A robot arm stands on three magnets on a cart's steel deck, 12.7 mm thick. The deck needs stiffening from below, across the cart, under the magnets.

Positions in mm from the arm's axis, x along the cart:
- Magnets centre on (148, 0), (-74, 128) and (-74, -128).
- The two stiffeners lie along x 149 and x -66.
- Screw heads, 16 across, hang below the deck at (-30, -52) and (45, 78).
- The deck's underside is otherwise free to y ±312, except for the plates on the cart's posts, 12.7 thick, which reach in to x -91 between y ±207 and ±309, and the handles' screw heads, 13 across, at (-27, ±303) and (89, ±303). Beyond y ±312 lies the cabinet's upper rim. Cables run from 85 below the deck.
- At peak torque, one magnet presses with 2.1 kN at y 0.
- Indoors; coated with the deck.
- 240 a year.

A closed tube stiffens a plate with little weight, and square tube offers a flat side to weld against it. I take 38.1 mm S235 tube with a 3 mm wall and saw it to 600 mm, which leaves 12 mm at each end inside the cabinet's rim.

Suppose the tube carries the magnet alone, supported at its ends. The moment is 2.1 kN × 0.6 m / 4 = 315 N m. With a second moment of 81,000 mm⁴ the stress is 74 MPa, against a yield of 235 MPa. By itself the tube is as stiff as a 475 mm wide strip of the deck, and welded to it the pair is stiffer still.

The width also fits: the nearer screw head stays 9 mm clear of the tube's side, and the post plates 6 mm. Square saw cuts are all the shaping it needs.

The model, in CadQuery:

```python
"""Deck beam, drawn upright on its own axis: z = 0 is the sawn end at y -300, and z runs across the cart."""

import cadquery as cq

POST = 38.1
POST_WALL = 3
POST_R = 5
BEAM_L = 600


def rounded_block(length, width, radius, z0, z1):
    return (
        cq.Workplane("XY", origin=(0, 0, z0))
        .rect(length, width)
        .extrude(z1 - z0)
        .edges("|Z")
        .fillet(radius)
    )


def square_tube(length):
    outer = rounded_block(POST, POST, POST_R, 0, length)
    bore = rounded_block(POST - 2 * POST_WALL, POST - 2 * POST_WALL, POST_R - POST_WALL, 0, length)
    return outer.cut(bore)


def make_deck_beam():
    return square_tube(BEAM_L)


result = make_deck_beam()
```
